An electret capsule, 9.7 mm in diameter and 4.5 mm long, listens to a string from the front of a metal frame and needs a housing that holds it in soft foam and shields it from knocks. The foam ring is 14 mm outside and 4 mm thick; the housing stands on a flat plate, centred on a 4.5 mm lead hole, with M2 screws at 12.5 mm radius, 55 degrees above and below the horizontal on one side. Five a year are made, for use indoors, and the capsule's two soldered leads must have room behind it.

The capsule should touch only foam, so the cup has a 14 mm bore for the ring, 5 mm deep, ending on a ledge. Behind the ledge an 11 mm bore, 4 mm deep, leaves space for the solder joints and for the leads to turn into the hole in the plate. With the foam on the ledge, the capsule's face lies 0.5 mm inside the rim and is protected from a flat knock.

Outside, the boss is 18 mm, a 2 mm wall round the foam. The flange is 30 mm across and 1.5 mm thick. M2 pan heads are 4 mm wide, so at 12.5 mm radius they clear the boss by 1.5 mm and stay within the rim.

All of this is round except two 2.2 mm holes, so I turn and bore it from brass bar and drill the holes in a jig.

The part in FreeCAD (millimetres):

```python
"""Microphone cup."""

import math

import FreeCAD as App
import Part
from FreeCAD import Vector

EDGE = 0.3  # lead-in on every end and bore
CLEAR = {2: 2.2, 2.5: 2.7, 3: 3.2}


def toward(point, length, angle):
    return (point[0] + length * math.cos(math.radians(angle)), point[1] + length * math.sin(math.radians(angle)))


MIC_D = 30
MIC_FLANGE = 1.5
MIC_BOSS_D = 18
MIC_L = 9
MIC_LEDGE = 4
FOAM_D = 14
CAPSULE_D = 9.7
MIC_SCREWS = [toward((0, 0), 12.5, a) for a in (-55, 55)]


def step_points(steps, start, way):
    """(r, z) along the steps of an outside (way 1) or a bore (way -1), with ends and outer corners broken."""
    points, z = [], start
    for k, (d, length) in enumerate(steps):
        before = steps[k - 1][0] if k else None
        after = steps[k + 1][0] if k + 1 < len(steps) else None
        for other, at, into in ((before, z, 1), (after, z + length, -1)):
            broken = other is None or way > 0 and d - other >= 2.5 * EDGE
            corner = [(d / 2 - way * EDGE, at), (d / 2, at + into * EDGE)] if broken else [(d / 2, at)]
            points += corner[::into]
        z += length
    return points


def half_section(outside, inside, start=0):
    points = step_points(outside, start, 1) + step_points(inside, start, -1)[::-1]
    corners = [Vector(r, 0, z) for r, z in points]
    return Part.Face(Part.makePolygon(corners + corners[:1]))


# (diameter, length) steps up the axis
outside = [(MIC_D, MIC_FLANGE), (MIC_BOSS_D, MIC_L - MIC_FLANGE)]
inside = [(CAPSULE_D + 1.3, MIC_LEDGE), (FOAM_D, MIC_L - MIC_LEDGE)]

cup = half_section(outside, inside).revolve(Vector(0, 0, 0), Vector(0, 0, 1), 360)
for x, y in MIC_SCREWS:
    cup = cup.cut(Part.makeCylinder(CLEAR[2] / 2, MIC_L + 2, Vector(x, y, -1)))

result = cup
Part.show(result)
```
